- A sleeved torch cable, 34 mm across, runs forward over a robot's forearm. This guard stops it from lifting off or falling over to the right.
- Datum: the forearm's axis; x forward from the elbow joint, y left, heights above the axis.
- Two places can hold it: a cast pad at x 384, y 18, height 62, with 25 mm of depth; and a ring at x 440, y 0, height 54, with 13 mm.
- The cable passes left of both, with its centre at height 136 and y 44 where x is 375.
- It may push with about 20 N in any direction, and rubs as the wrist moves.
- The cable's sleeve must meet no sharp edge.
- Spatter and heat; 300 a year.

A round rod has no edge to cut the sleeve, and one bent piece needs no welds. I use 6 mm stainless 304, which needs no paint where the cable rubs.

Two upright legs stand to the right of the cable and keep it from falling that way. At heights of about 170 to 180 mm the rod spreads into a wide, nearly level hoop that reaches over the cable to about y 139. The hoop's main bends have a 40 mm radius; those at the legs have 15 mm.

The far side of the hoop is about 170 mm from the front leg. If that leg alone took an upward push of 20 N, the stress would be 20 × 170 / 21.2 = 160 MPa, below the steel's yield of about 205 MPa. In practice both legs share it.

The legs end straight, so they drop into plain drilled holes and are bonded there.

The part in OpenSCAD (millimetres):

```openscad
// Cable loop. X and y are the brief's; z = 0 lies 150 mm below the forearm's axis, so take 150 off z for a height above the axis.

$fn = 96;

LOOP_D = 6;
LOOP_RADII = [15, 15, 40, 40, 40, 15];
LOOP_Z = 330;
LOOP_LEGS = [[384, 18], [440, 0]];
LOOP_PATH = [
    [each LOOP_LEGS[0], 188],
    [each LOOP_LEGS[0], LOOP_Z - 20],
    [340, -8, LOOP_Z - 8],
    [272, 66, LOOP_Z],
    [352, 152, LOOP_Z],
    [432, 80, LOOP_Z - 8],
    [each LOOP_LEGS[1], LOOP_Z - 20],
    [each LOOP_LEGS[1], 192]
];

function unit(v) = v / norm(v);

// Vector v turned by angle a about the unit axis k
function turn(v, k, a) =
    v * cos(a) + cross(k, v) * sin(a) + k * (k * v) * (1 - cos(a));

// Circle of diameter d about p, square to dir, starting on the side x
function ring(p, dir, x, d) =
    let (y = cross(dir, x))
    [for (j = [0 : $fn - 1])
        let (a = 360 * j / $fn)
        p + d / 2 * (x * cos(a) + y * sin(a))];

// Direction of leg i, and the axis and angle of the bend at corner i
function leg(path, i) = unit(path[i + 1] - path[i]);
function bend_axis(path, i) = unit(cross(leg(path, i - 1), leg(path, i)));
function bend_angle(path, i) = acos(leg(path, i - 1) * leg(path, i));

// Side of the rings on leg i, carried round the bends without twist
function side(path, i) =
    i == 0 ? [1, 0, 0]
           : turn(side(path, i - 1), bend_axis(path, i), bend_angle(path, i));

// Rings round the fillet of radius r at corner i
function bend(path, i, r, d) =
    let (
        u = leg(path, i - 1),
        k = bend_axis(path, i),
        t = bend_angle(path, i),
        x = side(path, i - 1),
        inward = cross(k, u),
        centre = path[i] - u * r * tan(t / 2) + inward * r,
        steps = ceil($fn * t / 360)
    )
    [for (s = [0 : steps])
        let (a = t * s / steps)
        ring(centre - r * turn(inward, k, a), turn(u, k, a), turn(x, k, a), d)];

// Round rod of diameter d along a polyline with filleted corners
module rod(path, radii, d) {
    last = len(path) - 1;
    rings = [
        ring(path[0], leg(path, 0), side(path, 0), d),
        for (i = [1 : last - 1]) each bend(path, i, radii[i - 1], d),
        ring(path[last], leg(path, last - 1), side(path, last - 1), d)
    ];
    n = $fn;
    m = len(rings);
    polyhedron(
        points = [for (r = rings) each r],
        faces = [
            [for (j = [0 : n - 1]) j],
            for (i = [0 : m - 2], j = [0 : n - 1])
                let (a = i * n + j, b = i * n + (j + 1) % n)
                each [[b, a, a + n], [b, a + n, b + n]],
            [for (j = [n - 1 : -1 : 0]) (m - 1) * n + j]
        ],
        convexity = 6
    );
}

rod(LOOP_PATH, LOOP_RADII, LOOP_D);
```
